- Fixed spine of a zoom lens: two lens cells slide inside it and a cam tube turns on it.
- Datum: lower end face, on the axis.
- Below: a housing with a male M30 x 0.5 thread, 5 mm long.
- Front glass: 20 mm across, 4 mm edge, upper edge at 13 mm.
- Outer body: screws on at M35 x 0.5, from 11 to 17 mm.
- Cam tube: 24 mm bore, from 17 to 105 mm. A wave washer and an M22 x 0.5 nut, seated at 107 mm, press it down with 20 N.
- Cells: 17.95 mm across, entering one from each end, each with a 3.95 mm radial pin, both on the same side and in line. Pins travel from 22.7 to 46.2 mm and from 78.0 to 100.1 mm.
- Two 17 mm springs push the cells apart from a seat between 60.9 and 61.9 mm.
- A 2 x 8 mm stop pin stands 3.5 mm above the 17 mm level at 14.7 mm radius, at the same angle as the cells' pins.
- Stray light must be kept down. 3,000 a year.

One piece carries all these fits, so the cells, the front glass and the cam share an axis. It is turned from 6061 aluminium and anodised black.

The 18 mm bore gives the cells 0.05 mm of play. A land 1 mm thick with a 14 mm opening, left between the two bores, seats both springs and stops stray light. The front glass has a 20.06 mm seat, which leaves room for cement, and rests on the 1 mm step down to the bore.

Outside, the cam tube bears only on two 10 mm journals of 23.95 mm. Between them the tube is relieved to 23.6 mm, so that a long fit need not be held.

The two straight slots are 4 mm wide and cut through one side only. Each runs 0.5 mm past the pin's travel at both ends, so the pins never act as stops. The 17 mm shoulder has a blind hole for the stop pin. The top stud has a thread relief, where the wall is still 1.6 mm.

CAD program (FreeCAD, mm):

```python
"""Guide tube."""

import math

import FreeCAD as App
import Part
from FreeCAD import Vector


class Thread:
    def __init__(self, d, pitch):
        self.d, self.pitch = d, pitch


class Round:
    def __init__(self, start, outside, inside):
        self.start, self.outside, self.inside = start, outside, inside


class Lens:
    def __init__(self, d, f, t):
        self.d, self.f, self.t = d, f, t  # diameter, focal length, centre thickness


REST = None  # a length that takes what the other steps leave
PLAY = 0.05
EDGE = 0.3
CEMENT = 0.06  # a seat is this much wider than its glass


def stud(thread, length, way=1):
    """A male thread that points up (1) or down (-1), relieved at its shoulder."""
    relief = max(1, round(1.3 * thread.pitch, 1))
    return [(round(thread.d - 1.6 * thread.pitch, 1), relief), (thread, length - relief)][::way]


def nut(thread, length, way=1):
    """A female thread that opens up (1) or down (-1), with room for the tool to run out."""
    return [(thread.d - thread.pitch, 1), (thread, length - 1)][::way]


M22F, M30F, M35F = (Thread(d, 0.5) for d in (22, 30, 35))
FRONT = Lens(20, 75, 4.9)
VARIATOR, COMPENSATOR = Lens(12, -18, 2.8), Lens(12, 30, 4.8)
VARIATOR_POWER = (0.5, 1.43)
ZOOM_TURN = 270
GLASS_INDEX, GLASS_T = 1.6, 4
FRONT_SEAT = 13
CELL_SEAT = 4.8
GUIDE_FOOT = 11
CELL_D = 18
CELL_L = 17
CELL_NOSE = 5
GUIDE_D = 24
GUIDE_WAIST = 23.6
JOURNAL_L = 10
CAM_Z = 17
CAM_L = 88
SLOT_W = 4
SLOT_SPARE = 0.5
LAND_D, LAND_T, LAND_Z = 14, 1, 60.9  # the glare stop between the cells seats both springs
DRAG_GAP = 2
ZOOM_STOP_D = 2
ZOOM_STOP_L = 8
ZOOM_STOP_R = 14.7
ZOOM_STOP_PROUD = 3.5
GUIDE_TOP = CAM_Z + CAM_L + DRAG_GAP
JOURNAL = (GUIDE_D - PLAY, JOURNAL_L)  # the cam tube bears at its two ends only
GUIDE_TUBE = Round(0, [(38.5, GUIDE_FOOT - 1), (38.5, 1, 37), *stud(M35F, CAM_Z - GUIDE_FOOT), JOURNAL, (JOURNAL[0], 1, GUIDE_WAIST),
                       (GUIDE_WAIST, GUIDE_TOP - CAM_Z - 2 * JOURNAL_L - 2), (GUIDE_WAIST, 1, JOURNAL[0]), JOURNAL, *stud(M22F, 5)],
                   [*nut(M30F, 7, -1), (FRONT.d + CEMENT, FRONT_SEAT - 7), (CELL_D, LAND_Z - FRONT_SEAT),
                    (LAND_D, LAND_T), (CELL_D, REST)])


def sections(shape, way):
    """The steps of the outside (1) or the bore (-1) as (d from, d to, z from, z to, pitch)."""
    steps, z, out = shape.outside if way > 0 else shape.inside, shape.start, []
    rest = sum(s[1] for s in shape.outside) - sum(s[1] or 0 for s in steps)
    for size, length, *cone in steps:
        d, pitch = (size.d, size.pitch) if isinstance(size, Thread) else (size, 0)
        top = round(z + (length or rest), 4)
        out.append((d, cone[0] if cone else d, z, top, pitch))
        z = top
    return out


def flank(shape, way):
    """The corners (r, z) of the outside (1) or the bore (-1), with the edges broken."""
    steps, points = sections(shape, way), []
    for k, (d0, d1, z0, z1, pitch) in enumerate(steps):
        edge = 0.7 * pitch * (way > 0) if pitch else min(EDGE, (z1 - z0) / 5) * (d0 == d1)
        low = edge if k == 0 or way * (d0 - steps[k - 1][1]) > 2 * edge else 0
        high = edge if k == len(steps) - 1 or way * (d1 - steps[k + 1][0]) > 2 * edge else 0
        points += [(d0 / 2 - way * low, z0), (d0 / 2, z0 + low), (d1 / 2, z1 - high), (d1 / 2 - way * high, z1)]
    return list(dict.fromkeys(points))


def turned(shape):
    profile = [Vector(r, 0, z) for r, z in flank(shape, 1) + flank(shape, -1)[::-1]]
    face = Part.Face(Part.makePolygon(profile + profile[:1]))
    return face.revolve(Vector(0, 0, 0), Vector(0, 0, 1), 360)


def face_radius(lens):
    return (GLASS_INDEX - 1) * lens.f * (1 + math.sqrt(1 - lens.t / (GLASS_INDEX * lens.f)))


def principal(lens):
    """How far each principal plane lies from the middle of the glass."""
    return lens.t / 2 - lens.f * lens.t * (GLASS_INDEX - 1) / (GLASS_INDEX * face_radius(lens))


def zoom_powers(turn):
    """Magnifications of variator and compensator that keep the image plane still at this turn of the cam tube."""
    low, high = VARIATOR_POWER
    a = low * (high / low) ** (turn / ZOOM_TURN)
    return a, math.exp(2 * math.asinh(math.sqrt(-VARIATOR.f / COMPENSATOR.f) * math.sinh(math.log(a) / 2)))


def pin_heights(turn):
    """Heights of the two follower pins over the cam tube's lower end."""
    a, b = zoom_powers(turn)
    focus = FRONT_SEAT - GLASS_T / 2 + principal(FRONT) + FRONT.f - CAM_Z
    variator = focus + VARIATOR.f * (1 + 1 / a) + principal(VARIATOR)
    gap = principal(VARIATOR) + VARIATOR.f * (1 + a) + COMPENSATOR.f * (1 + 1 / b) + principal(COMPENSATOR)
    offset = CELL_L / 2 + CELL_NOSE - CELL_SEAT + GLASS_T / 2
    return variator - offset, variator + gap + offset


def guide_slots():
    """The lower and upper end of each straight slot."""
    ends = zip(pin_heights(0), pin_heights(ZOOM_TURN))
    return [(CAM_Z + min(pair) - SLOT_SPARE, CAM_Z + max(pair) + SLOT_SPARE) for pair in ends]


tube = turned(GUIDE_TUBE)
for low, high in guide_slots():
    r = SLOT_W / 2
    outline = Part.Wire([
        Part.LineSegment(Vector(0, r, low), Vector(0, r, high)).toShape(),
        Part.Arc(Vector(0, r, high), Vector(0, 0, high + r), Vector(0, -r, high)).toShape(),
        Part.LineSegment(Vector(0, -r, high), Vector(0, -r, low)).toShape(),
        Part.Arc(Vector(0, -r, low), Vector(0, 0, low - r), Vector(0, r, low)).toShape(),
    ])
    slot = Part.Face(outline).extrude(Vector(GUIDE_D, 0, 0))
    tube = tube.cut(slot)

stop_hole = Part.makeCylinder(ZOOM_STOP_D / 2, ZOOM_STOP_L - ZOOM_STOP_PROUD,
                              Vector(ZOOM_STOP_R, 0, CAM_Z), Vector(0, 0, -1))
tube = tube.cut(stop_hole)

result = tube.removeSplitter()
Part.show(result)
```
